A toothed belt that drives a robot's lift bends round two idler rollers, and each roller needs a fixed axle standing on the floor plate. The roller turns on two ball bearings, 12 × 28 × 8 mm, stacked without a gap. The belt's middle runs 48 mm above the plate, and the roller's underside is at 36 mm with a 28 mm bore. The plate offers one M6 thread on the axle's line, and a 17 mm washer lies on top of the bearings. The belt pulls sideways with about 450 N. At two a robot, 3,000 are needed a year.

To keep the belt's pull from tilting the roller, I centre the bearing pair on the belt, so the 12 mm seat starts 40 mm above the plate. It ends at 55.8 mm, 0.2 mm short of the upper bearing's face, and the washer therefore clamps the inner rings and not the post. Below the seat a 16 mm shoulder touches only the inner ring and fits inside the roller's bore. The 25 mm foot stops at 30 mm, 6 mm under the roller.

One long M6 screw goes down a 6.6 mm bore and holds everything. The belt tips the post with 450 × 48 = 21.6 Nm. For the foot, a ring of 25 by 6.6 mm, to stay pressed down all round, that needs 21.6 Nm / 3.34 mm = 6.5 kN of clamping (section modulus over area is 3.34 mm). Against sliding, 450 N / 0.15 = 3 kN is enough. An M6 of class 8.8 tightened to 10 Nm gives about 9 kN. Stress at the seat is about 23 MPa, so plain C45 bar, turned and blackened, is enough.

The part in CadQuery (millimetres):

```python
"""Idler post."""

import cadquery as cq

CLEARANCE = 30
FLOOR_T = 6
FLOOR_Z = CLEARANCE + FLOOR_T
THRUST_BEARING, THRUST_Z = (17, 40, 12), 40  # bearings of the lift's screws and their height above the ground; they set the belt's height
PULLEY_Z = THRUST_Z + 2 * THRUST_BEARING[2]
BELT_W = 20
BELT_Z = PULLEY_Z + 10
IDLER_BEARING = (12, 28, 8)


def turned(*outline):
    """A body of revolution about z from (diameter, z) corners."""
    return (
        cq.Workplane("XZ")
        .polyline([(d / 2, z) for d, z in outline])
        .close()
        .revolve(360, (0, 0), (0, 1))
    )


IDLER_SEAT = BELT_Z + BELT_W / 2 - IDLER_BEARING[2] - FLOOR_Z
IDLER_TOP = IDLER_SEAT + 2 * IDLER_BEARING[2]
IDLER_POST_OUTSIDE = [(11, IDLER_TOP - 0.2), (12, IDLER_TOP - 0.7), (12, IDLER_SEAT), (16, IDLER_SEAT), (16, IDLER_SEAT - 10), (25, IDLER_SEAT - 10), (25, 0)]

result = turned(*IDLER_POST_OUTSIDE, (6.6, 0), (6.6, IDLER_TOP - 0.2))
```
